A floor cabinet has a welded frame. This member closes the foot of its front, and the same piece closes the foot of its back. Datum: ground level, middle of the cabinet's face.

- Joins two corner posts that stand 864 mm apart, flush with their faces.
- The opening above it starts at 124 mm. Doors and rear panel are 22 mm deep, lie flush with the face when shut and need a stop behind them.
- At the front, a door's spring bolt of 6.5 mm drops in 100 mm left of the middle, 12 mm behind the face, and reaches 6 mm below the top.
- At the back, a 15 kg panel stands on two pegs with 6.5 mm shanks, 200 mm either side of the middle and 12 mm behind the face.
- The floor sheet rests on it, underside at 2 mm, edge 4 mm behind the face.
- Indoor use; 600 a year.

One folded strip can do all of this, so I cut it from 2 mm DC01, fold it and weld it between the posts. It is coated with the frame.

The web is 124 mm high. At the bottom a flange runs back to 30 mm. Its 2 mm thickness puts the floor at the right level, and the sheet gets 26 mm to lie on. At the top the sheet runs inward and then turns up in a lip 15 mm high. The lip's front stands 22 mm behind the face, so it stops the door flush and covers the gap beneath it.

The pegs get 7 mm holes at ±200 mm. The door bolt gets a slot of 14 × 8.5 mm: 7.5 mm of play along the sill for a door that hangs a little off, and 2 mm across. The slot is repeated at the right, so the sill suits a door of either hand.

The part in CadQuery (millimetres):

```python
"""Face sill."""

import cadquery as cq

FRAME_T = 2
WIDTH = 1000
POST_W = 68
SILL_H = 124
RAIL_FLANGE = 30
REBATE, LIP = 22, 15
FRONT_OPENING = WIDTH - 2 * POST_W
PEG_X = 200
PEG_IN = 12
PEG_HOLE = 7
DOOR_BOLT_X = -100
DOOR_BOLT_SLOT = (14, 8.5)
BOTH = (-1, 1)

# Section in y and z: plain flange at the bottom, rebate and lip at the top
left = [
    (RAIL_FLANGE, 0),
    (0, 0),
    (0, SILL_H),
    (REBATE, SILL_H),
    (REBATE, SILL_H + LIP),
]
right = [
    (RAIL_FLANGE, FRAME_T),
    (FRAME_T, FRAME_T),
    (FRAME_T, SILL_H - FRAME_T),
    (REBATE + FRAME_T, SILL_H - FRAME_T),
    (REBATE + FRAME_T, SILL_H + LIP),
]

member = (
    cq.Workplane("YZ")
    .workplane(offset=-FRONT_OPENING / 2)
    .polyline([*right, *reversed(left)])
    .close()
    .extrude(FRONT_OPENING)
)

# Bends: the sheet thickness inside, twice that outside
inside = [right[1], right[2], left[3]]
outside = [left[1], left[2], right[3]]
for corners, radius in ((inside, FRAME_T), (outside, 2 * FRAME_T)):
    for y, z in corners:
        member = member.edges(cq.selectors.NearestToPointSelector((0, y, z))).fillet(radius)

# Peg holes and door bolt slots in the top
top = cq.Workplane("XY", origin=(0, PEG_IN, SILL_H))
member = (
    member.copyWorkplane(top)
    .pushPoints([(side * PEG_X, 0) for side in BOTH])
    .circle(PEG_HOLE / 2)
    .cutBlind(-FRAME_T)
    .copyWorkplane(top)
    .pushPoints([(side * DOOR_BOLT_X, 0) for side in BOTH])
    .slot2D(*DOOR_BOLT_SLOT)
    .cutBlind(-FRAME_T)
)

result = member
```
